- Turns the roller carrier of a peristaltic pump.
- Datum: the pump's middle plane; minus is towards the motor.
- Carrier: 12 mm bore, 22 mm long, centred on the datum, fixed to the shaft.
- Two ball bearings, 10 mm bore, from 15 to 23 mm on each side, fixed to the shaft.
- Drive: a plastic disc with a slot 4.1 mm wide and 7.5 mm deep, its mouth at -56.5. The slot lies 1.5 mm off the axis. The shaft enters it blind when the pump is refitted.
- On the way it passes a 16.5 mm hole between -56 and -45.5.
- Outer end: open to the user at +26, who must turn the shaft by hand tool to wind in a new tube.
- Torque 0.5 N m running, 1.5 N m at the motor's rating. Splashes of salt buffer.
- 500 a year.

Splashes rule out plain steel, and 303 stainless turns well. The shaft is 89.5 mm long, stepped so that each part passes over the smaller seats to reach its own.

The ends are 9.5 mm. The bearing seats are 10.01 mm, a light press, and the carrier's seat 12.04 mm, a firm one. A 14 mm collar stops the carrier at its middle position.

At the motor end, flats leave a tang 4 mm thick, set 1.5 mm off centre to match the slot, so it enters one way only. Its tip is bevelled 1 mm to find the slot blind. The tang is the weakest section: about 15 MPa in shear at 0.5 N m and 45 MPa at 1.5 N m, both low for this steel.

The outer end is flush at +26 and has a screwdriver slot, 2 mm wide and 2.5 mm deep.

The model, in build123d:

```python
"""Pump shaft."""

from build123d import *

COVER_DEPTH = 280
DEPTH = COVER_DEPTH - 3.5
EDGE = 0.5
SMALL_EDGE = 0.3
TANG = 4
TANG_LONG = 7.5
TANG_Y = DEPTH - 4
OFFSET = 1.5
TANG_LEAD = 1
PUMP_Y = 336
PUMP_HALF = 26
PUMP_WALL = 3
SHAFT, COLLAR, LOADING_SLOT = 9.5, 14, (2, 2.5)
SPOOL_LONG = 22
SPOOL_BORE = 12
BEARING_BORE = 10
BEARING_WIDE = 8
BEARING_AT = PUMP_HALF - PUMP_WALL - BEARING_WIDE
UP, DOWN = (Align.CENTER, Align.CENTER, Align.MIN), (Align.CENTER, Align.CENTER, Align.MAX)
CUT = Mode.SUBTRACT


def stepped(bore, *steps):
    """A round part from (diameter, from, to) along z."""
    with BuildPart() as part:
        for diameter, low, high in steps:
            with Locations((0, 0, low)):
                Cylinder(diameter / 2, high - low, align=UP)
        if bore:
            Hole(bore / 2)
    return part.part


def rims(part, *levels):
    """The round edges of a turned piece that lie lowest (0) or highest (-1)."""
    return [edge for level in levels for edge in part.edges().filter_by(GeomType.CIRCLE).group_by(Axis.Z)[level]]


def tang_flats():
    """What is cut from a shaft's end, up from z = 0, to leave the tang for a drive disc."""
    with BuildPart() as flats:
        with BuildSketch(Plane.XZ):
            Polygon((TANG / 2, TANG_LONG), (TANG / 2, TANG_LEAD), (TANG / 2 - TANG_LEAD, 0), (BEARING_BORE, 0), (BEARING_BORE, TANG_LONG), align=None)
            mirror(about=Plane.YZ)
        extrude(amount=BEARING_BORE, both=True)
    return flats.part


with BuildPart() as shaft:
    add(stepped(0, (SHAFT, TANG_Y - PUMP_Y, PUMP_HALF)))
    chamfer(rims(shaft, 0, -1), EDGE)
    Cylinder(BEARING_BORE / 2 + 0.005, 2 * (BEARING_AT + BEARING_WIDE))  # bearing seats
    Cylinder(SPOOL_BORE / 2 + 0.02, 2 * BEARING_AT - 0.3)
    chamfer(shaft.edges().filter_by(GeomType.CIRCLE).group_by(SortBy.RADIUS)[-1], SMALL_EDGE)
    add(stepped(0, (COLLAR, 0.15 - BEARING_AT, -SPOOL_LONG / 2)))  # the spool is pressed up to this
    add(Pos(-OFFSET, 0, TANG_Y - PUMP_Y) * tang_flats(), mode=CUT)
    with Locations((0, 0, PUMP_HALF)):  # a screwdriver turns the rotor, to wind the tube in and to find the disc's slot
        Box(SHAFT, *LOADING_SLOT, align=DOWN, mode=CUT)

result = shaft.part
```
